A belt idler in a linear axis runs on two ball bearings, 10 mm in the bore, 8 mm wide and 23 mm apart between centres, and needs a fixed axle to carry them. The axle spans a yoke whose 5 mm thick cheeks are 34 mm apart inside, with 10 mm H7 holes in line, and it has to go in from the side once the pulley stands between the cheeks, then stay in place under reversing motion. The belt pulls on the pulley with 1,200 N at rest and at most 1,800 N in service; 500 a year.

The bearings' bore sets the diameter at 10 mm, so the material has to carry the bending. Each bearing brings 900 N, 8 mm from the middle of its cheek: 900 x 8 / 97.9 mm³ = 74 MPa, which C45 steel carries without hardening.

The axle has one diameter from end to end, turned and then ground to g6, about 9.99 mm. It therefore slides through cheek, bearings and second cheek from either side, and sits close in all of them. Chamfers of 0.8 mm lead it in.

A shoulder would stop it from passing through, so a clip at each end holds it. The two grooves, 8 mm in diameter and 1.1 mm wide, begin 44 mm apart, right at the outer faces of the cheeks. There the axle no longer bends, so the grooves do not weaken it. A length of 50 mm leaves 1.9 mm of steel outside each groove.

The model, in FreeCAD:

```python
"""Idler axle."""

import FreeCAD as App
import Part
from FreeCAD import Vector


def pm(half, middle=0):
    return [middle - half, middle + half]


YOKE_X = 22
AXLE_L = 50
AXLE_LEAD = 0.8
AXLE_GROOVE = (8, 1.1)
SMALL_BEARING = (10, 15.1, 26, 8)
SLIP = 0.01


def rod(d, z0, z1):
    return Part.makeCylinder(d / 2, abs(z1 - z0), Vector(0, 0, min(z0, z1)))


d = SMALL_BEARING[0] - SLIP
axle = rod(d, -AXLE_L / 2, AXLE_L / 2)
axle = axle.makeChamfer(AXLE_LEAD, [e for e in axle.Edges if isinstance(e.Curve, Part.Circle)])
core = rod(AXLE_GROOVE[0], -AXLE_L / 2, AXLE_L / 2)
for s in pm(1):
    groove = rod(d + 2, s * YOKE_X, s * (YOKE_X + AXLE_GROOVE[1])).cut(core)
    axle = axle.cut(groove)

result = axle.removeSplitter()
Part.show(result)
```
